We're missing the bearing post for the free end of a swinging fork. It stands on a 3 mm tray, on an ear 24 mm wide. Put zero on the tray's top, under the fork's axis. The axis is 16 mm up and runs across the ear. A shoulder screw, M5 with 9.5 mm of reach, goes into your part from the outer side, where its face must be flush with the tray's edge.

The fork's arm rides about 9 mm outside that face and can load the screw with 60 N in any direction across its axis. M4 × 10 screws come up through the tray 13 mm before and behind the axis, 6 mm in from that edge of the tray. The ear ends 20 mm behind it, and a crossbar sweeps past at a radius of 32. Outdoors; two a year.

With two pieces a year and one light load, this is a sawn piece of 6061 flat bar with three tapped holes; nothing needs milling.

It is 12 mm thick, 40 long and 26 high. The M5 thread goes right through the 12 mm, so the screw's whole reach finds metal. The length leaves 5 mm beyond each M4 hole and ends level with the ear. Its farthest corner lies about 26 mm from the axis, inside the crossbar's sweep.

The M4 holes are blind, tapped 9 mm deep; the screws use 7. They lie 13 mm either side of the cross hole and so never meet it.

The load's worst effect is tipping: 60 N upward, 21 mm from the block's inner edge, is 1.26 N m. The screws sit 6 mm from that edge, so each takes 105 N.

The model, in CadQuery:

```python
"""Lift block."""

import math
import cadquery as cq

TAP_DRILL = {3: 2.5, 4: 3.3, 5: 4.2, 6: 5, 8: 6.8, 12: 10.2}
DRILL_POINT = 118
LIFT_SERVO, LIFT_SERVO_SCREWS = (64, 54, 32), (48, 26)
LIFT_BLOCK, LIFT_THREAD = (12, 40, 26), (9, 12)
LIFT_PIN = (6, 12, 5, 9.5)


def point_depth(diameter):
    return diameter / 2 / math.tan(math.radians(DRILL_POINT / 2))


def tapped_hole(thread, tapped, drilled):
    """A blind hole that goes up from z = 0."""
    drill = TAP_DRILL[thread]
    return (
        cq.Workplane("XZ")
        .polyline([
            (0, 0),
            (thread / 2, 0),
            (thread / 2, tapped),
            (drill / 2, tapped),
            (drill / 2, drilled),
            (0, drilled + point_depth(drill)),
        ])
        .close()
        .revolve(360, (0, 0), (0, 1))
    )


LIFT_Z = LIFT_SERVO[2] / 2
LIFT_BLOCK_HOLES = [(0, LIFT_SERVO_SCREWS[1] / 2), (0, -LIFT_SERVO_SCREWS[1] / 2)]

block = (
    cq.Workplane("XY")
    .box(*LIFT_BLOCK, centered=(True, True, False))
    .faces(">X")
    .workplane(origin=(0, 0, LIFT_Z))
    .hole(LIFT_PIN[2])  # M5
)
for x, y in LIFT_BLOCK_HOLES:
    block = block.cut(tapped_hole(4, *LIFT_THREAD).translate((x, y, 0)))

result = block
```
